Low mesh guards fence the long sides of a trolley's decks, and each needs a stiff edge that carries its 3.2 mm grid wires and stands on the deck. Measured from the guard's middle, 22 mm posts stand at ±330 mm, inside the guard, with their faces 6.2 mm (on a removable guard 7.2 mm) from the edge's centre plane; the end guards cross at ±347 mm with 6 mm wire. The guard must be at least 140 mm high and must not fall inward between the posts; only light goods lean on it, indoors, and 16,000 are needed a year.

One closed loop of 6 mm S355 wire does this, CNC bent from coil and powder coated once the grid is welded on. It is 156 mm high over the wire. Its upright ends are at ±336.5 mm, past the posts' centres, so the posts stop the guard from falling in. They also stay 4.7 mm clear of the end guards' wire.

A flat loop would stand on a single line. Near each post, at ±301 mm, the bottom wire therefore turns inward in a V about 12 mm deep, which lies on the deck as a foot.

All bends have a 7.5 mm centreline radius, 4.5 mm inside, which is three quarters of the wire. The two ends meet in the straight bottom run, 25 mm off the middle and clear of the bends, where they are butt welded.

The part in FreeCAD (millimetres):

```python
"""Side frame."""

import math

import FreeCAD as App
import Part
from FreeCAD import Vector

POST_Y = 330
FRAME_D = 6
FRAME_R = 7.5
FRAME_OUT = 6.5
GUARD_H = 150
KINK_FROM_POST, KINK_H = 29, 15  # V-shaped feet in the bottom wire
BUTT_X, BUTT_GAP = 25, 0.4


def rounded_wire(points, radius):
    """An open wire through the points, with its corners rounded."""
    edges = []
    start = points[0]
    for before, corner, after in zip(points, points[1:], points[2:]):
        back = (before - corner).normalize()
        ahead = (after - corner).normalize()
        half_turn = (math.pi - back.getAngle(ahead)) / 2
        setback = radius * math.tan(half_turn)
        arc_start = corner + back * setback
        arc_end = corner + ahead * setback
        arc_mid = corner + (back + ahead).normalize() * (radius / math.cos(half_turn) - radius)
        edges.append(Part.LineSegment(start, arc_start).toShape())
        edges.append(Part.Arc(arc_start, arc_mid, arc_end).toShape())
        start = arc_end
    edges.append(Part.LineSegment(start, points[-1]).toShape())
    return Part.Wire(edges)


def frame_path(post):
    """A panel's edge wire, for posts that stand so far from its middle."""
    kink, edge = post - KINK_FROM_POST, post + FRAME_OUT
    half = [(kink - KINK_H, 0, 0), (kink, KINK_H, 0), (kink + KINK_H, 0, 0), (edge, 0, 0), (edge, 0, GUARD_H)]
    points = [(BUTT_X + BUTT_GAP, 0, 0), *half, *((-x, y, z) for x, y, z in half[::-1]), (BUTT_X, 0, 0)]
    return rounded_wire([Vector(*p) for p in points], FRAME_R)


path = frame_path(POST_Y)
profile = Part.Wire(Part.makeCircle(FRAME_D / 2, Vector(BUTT_X + BUTT_GAP, 0, 0), Vector(1, 0, 0)))

result = path.makePipeShell([profile], True, False)
Part.show(result)
```
